Design the piece that joins a removable needle to the glass barrel of a microlitre syringe. Take the scale's zero as datum, with minus towards the point. The barrel is 7.7 mm across; its nose lies at -0.35 mm, with a coned seat 2.4 mm wide in it, and the scale starts at zero and must stay readable from one side. The needle carries a 2.47 mm collar from -3.8 to -1.2 mm and a 2.48 mm soft ferrule behind it, and both must slide in on the seat's axis. An M5 × 0.5 nut, with its rear face at -2.4 mm and threaded to -5.85 mm, squeezes them against the glass and must not bottom on this piece. The reaction, up to 230 N, returns through this piece to the glass, at up to 115 °C and among solvents. 10,000 a year are needed.

The piece is a sleeve, a socket and a threaded spigot in one, turned from free-machining 303 stainless bar. Both bores are cut in one chucking, so the socket stays true to the sleeve.

The sleeve bore is 7.9 mm, which leaves 0.1 mm all round for epoxy. The sleeve is 9 mm outside and reaches to 4.2 mm. A window 5 mm wide, milled from -0.1 mm and open at the rear, uncovers the first marks. About 80 mm² of bond remains, so 230 N gives 2.9 MPa. An epoxy cured at room temperature softens well below 115 °C and would creep under this, so it must be a heat-cured one that resists the solvents, with its glass transition above 115 °C.

The 2.5 mm socket guides collar and ferrule. The spigot ends at -4.9 mm and has about four full turns of thread. A relief 1 mm wide and 4.3 mm across lets the threading tool run out; its 0.9 mm wall carries 230 / 9.6 = 24 MPa. The shoulder at -1.5 mm stays 0.9 mm clear of the nut.

The part in FreeCAD (millimetres):

```python
"""Front fitting."""

import FreeCAD as App
import Part
from FreeCAD import Vector

BARREL_D = 7.7
NOSE = -0.35  # the barrel's ground front face, which meets the floor of the sleeve bore
SLEEVE_D, SLEEVE_FRONT, SLEEVE_END, SLEEVE_CHAMFER = 9, -1.5, 4.2, 0.4
SLEEVE_BORE = BARREL_D + 0.2  # for the epoxy; while it cures, a coned plug centres the socket on the seat
WINDOW_W, WINDOW_R, WINDOW_FRONT = 5, 0.5, -0.1
THREAD_D = 5
SPIGOT_END = -4.9
THREAD_CHAMFER = 0.35
RELIEF_D, RELIEF_W = 4.3, 1
SOCKET_D = 2.5
EDGE = 0.1  # broken edges


def turned(*outline):
    """Revolves an outline of (radius, z) about the axis."""
    points = [Vector(r, 0, z) for r, z in outline]
    profile = Part.Face(Part.makePolygon(points + points[:1]))
    return profile.revolve(Vector(0, 0, 0), Vector(0, 0, 1), 360)


relief = SLEEVE_FRONT - RELIEF_W
fitting = turned((SOCKET_D / 2 + EDGE, SPIGOT_END),
                 (THREAD_D / 2 - THREAD_CHAMFER, SPIGOT_END), (THREAD_D / 2, SPIGOT_END + THREAD_CHAMFER),
                 (THREAD_D / 2, relief), (RELIEF_D / 2, relief), (RELIEF_D / 2, SLEEVE_FRONT),
                 (SLEEVE_D / 2 - SLEEVE_CHAMFER, SLEEVE_FRONT), (SLEEVE_D / 2, SLEEVE_FRONT + SLEEVE_CHAMFER),
                 (SLEEVE_D / 2, SLEEVE_END - EDGE), (SLEEVE_D / 2 - EDGE, SLEEVE_END),
                 (SLEEVE_BORE / 2, SLEEVE_END), (SLEEVE_BORE / 2, NOSE),
                 (SOCKET_D / 2, NOSE), (SOCKET_D / 2, SPIGOT_END + EDGE))

# window over the start of the graduation
window = Part.makeBox(SLEEVE_D, WINDOW_W, 2 * SLEEVE_END, Vector(0, -WINDOW_W / 2, WINDOW_FRONT))
window = window.makeFillet(WINDOW_R, [e for e in window.Edges if e.BoundBox.XLength > SLEEVE_D / 2])

result = fitting.cut(window)
Part.show(result)
```
